Each driven wheel of a guide robot rides up and down on two upright 12 mm posts. Its carrier block has a top face of 30 × 116 mm with 8 mm corners. Ball bushes, 21 mm outside, sit in bores that open in this face and end 0.2 mm below it.

I need the part that keeps the bushes in and gives the suspension springs a seat. From the centre of the face, the posts stand at y = ±42, and M4 threads lie at y = ±20. A spring of 20 mm outside diameter and 1.4 mm wire surrounds each post and presses with up to 22 N. At full bump a plastic tube, 15.8 mm outside, lands round each post with up to 150 N. The tyre runs 21 mm to one side of the line of posts. Dry indoor use; 2,000 a year.

The part must overlap the bushes and still clear the posts, so a flat plate does it. It is laser cut from 2 mm aluminium 5052 sheet; nothing on it needs machining.

The outline repeats the block's face, 30 × 116 with 8 mm corners, and stays 6 mm clear of the tyre. Holes of 13 mm leave 0.5 mm round each post and a 4 mm ledge over each bush. The spring is 17.2 mm inside, so its whole coil lands on metal.

The bump sets the thickness. A load of 150 N acts about 3.7 mm inside the bore's chamfered edge, which is 21.8 mm across. The plate only rests on that edge, so the ring round the post hole carries the load in hoop bending, 150 × 3.7 / 2π = 88 N mm. If the metal inside the edge bears it alone, the stress at the hole is 6 × 88 / (2² × 6.5 × ln(10.9 / 6.5)) = 39 MPa in 2 mm of plate. In the H32 temper 5052 yields at about 160 MPa, so 2 mm holds. Two 4.5 mm holes at y = ±20 take the M4 screws.

CAD program (build123d, mm):

```python
"""Carrier cap. Keeps the linear bearings in, and carries the springs."""

from math import radians, tan
from build123d import *

POST_Y = 42
POST_D = 12
CARRIER_T = 30
CARRIER_W = 116
CARRIER_CORNER = 8
CARRIER_CAP_Y = 20
SHEET_T = 2
UP = (0, 0, 1)
RIGHT = (1, 0, 0)
ON_BASE = (Align.CENTER, Align.CENTER, Align.MIN)
CUT = Mode.SUBTRACT
CLEARANCE = {2: 2.4, 2.5: 2.9, 3: 3.4, 4: 4.5, 5: 5.5, 6: 6.6}
SIDES = (-1, 1)


def rise(length, angle):
    return length * tan(radians(angle))


def place(x, y, z, way=UP):
    """A place whose z points that way."""
    across = RIGHT if abs(way[0]) < 1e-9 else Vector(UP).cross(Vector(way))
    return Location(Plane((x, y, z), x_dir=across, z_dir=way))


def level(points, z, way=UP):
    return [place(x, y, z, way) for x, y in points]


def pins(places, d, length, draft=0, mode=Mode.ADD):
    """Round bosses or holes that start at the places and widen by the draft."""
    with Locations(*places):
        if draft:
            Cone(d / 2, d / 2 + rise(length, draft), length, align=ON_BASE, mode=mode)
        else:
            Cylinder(d / 2, length, align=ON_BASE, mode=mode)


def drill(places, d, depth):
    pins(places, d, depth, mode=CUT)


def holes(points, d):
    with Locations(*points):
        Circle(d / 2, mode=CUT)


CARRIER_BORES, CARRIER_CAP_HOLES = [(0, s * POST_Y) for s in SIDES], [(0, s * CARRIER_CAP_Y) for s in SIDES]
POST_HOLE_D = POST_D + 1


def carrier_section():
    with BuildSketch() as sketch:
        RectangleRounded(CARRIER_T, CARRIER_W, CARRIER_CORNER)
        holes(CARRIER_BORES, POST_HOLE_D)
    return sketch.sketch


with BuildPart() as part:
    extrude(carrier_section(), SHEET_T)
    drill(level(CARRIER_CAP_HOLES, 0), CLEARANCE[4], SHEET_T)

result = part.part
```
